- Covers the rear end of a servo motor on a robot's shoulder and closes its pressurised room.
- Datum: centre of the round rim on which it sits.
- The rim is 212 mm across outside, with a 178 mm opening and four M6 threads on a 198 mm circle at 0, 90, 180 and 270°.
- A flat rubber gasket, 180 mm inside and 212 mm outside, lies between.
- The motor's axis is 39 mm off centre at 0°. Its end, 58 mm across, stands 25 mm above the rim, with cables beside it.
- A 4 mm purge air tube, 20 mm off centre at about 170°, ends 77 mm above the rim and blows toward the crown.
- Pressure inside: up to 0.05 MPa.
- Outside: solvent, paint mist and frequent wiping.
- The yearly need is 400.

Four screws on a round rim leave little space for a round dome, so the plan is a rounded square, 184 mm across with 66 mm corners. Its flats face the screws and leave room for their heads, while its corners use the space between. Even there, about 8 mm of flange presses on the gasket.

At 400 a year a sand casting in A356 suits the shape. It is cast rim down over one core, with 5 mm walls and 3° of draft. Only the rim, the screw holes and their seats are machined, the seats to a flange of 8 mm. The dome is 96 mm high, with a 28 mm radius round its top that is easy to wipe.

Pressure over its rounded-square cavity lifts it with about 0.05 × 27,100 = 1,350 N, or 340 N a screw. Taken as a clamped 174 mm square, the crown sees about 19 MPa.

The model, in CadQuery:

```python
"""Shoulder dome. Z = 0 is its machined face, 0.8 mm above the rim on the squeezed gasket."""

import cadquery as cq

CLEAR = {3: 3.4, 4: 4.5, 5: 5.5, 6: 6.6, 8: 9, 10: 11, 16: 18}
SPOT = {3: 6.2, 4: 7.6, 5: 9.5, 6: 11.5, 8: 14.5}
STOCK = 3
DOME_FLANGE_T = 8
DOME_WALL = 5
SHOULDER_DOME_W, SHOULDER_DOME_H, SHOULDER_FLANGE_R = 184, 96, 111


def oblong(length, width, r):
    return cq.Sketch().rect(length, width).vertices().fillet(r)


def dome_body(wall):
    """The dome's outside, or its hollow when a wall is given."""
    width = SHOULDER_DOME_W - 2 * wall
    return (
        cq.Workplane("XY", origin=(0, 0, -2))
        .placeSketch(oblong(width, width, 66 - wall))
        .extrude(SHOULDER_DOME_H + 2 - wall, taper=3)
        .faces(">Z")
        .edges()
        .fillet(28 - wall)
    )


def shoulder_dome_casting():
    flange = (
        cq.Workplane("XY", origin=(0, 0, -2))
        .circle(SHOULDER_FLANGE_R)
        .extrude(DOME_FLANGE_T + 3.6, taper=3)
        .faces(">Z")
        .edges()
        .fillet(2)
    )
    dome = flange.union(dome_body(0)).cut(dome_body(DOME_WALL))

    # Fillets the corner in which a dome rises from its flange.
    z, reach = DOME_FLANGE_T + 1.6, SHOULDER_DOME_W / 2 + 2
    foot = cq.selectors.BoxSelector(
        (-reach, -reach, z - 0.1), (reach, reach, z + 0.1), boundingbox=True
    )
    return dome.edges(foot).fillet(3)


casting = shoulder_dome_casting()
size = 6
grip = DOME_FLANGE_T
height = 6

# Takes a casting's stock off, down to the face.
skim = cq.Workplane("XY", origin=(0, 0, -2 * STOCK)).box(
    600, 600, 2 * STOCK, centered=(True, True, False)
)
cover = casting.cut(skim)

# Clearance holes under a screw's seat, and room for its head above.
result = (
    cover.copyWorkplane(cq.Workplane("XY", origin=(0, 0, grip + height)))
    .polarArray(198 / 2, 0, 360, 4)
    .cboreHole(CLEAR[size], SPOT[size], height, grip + height)
)
```
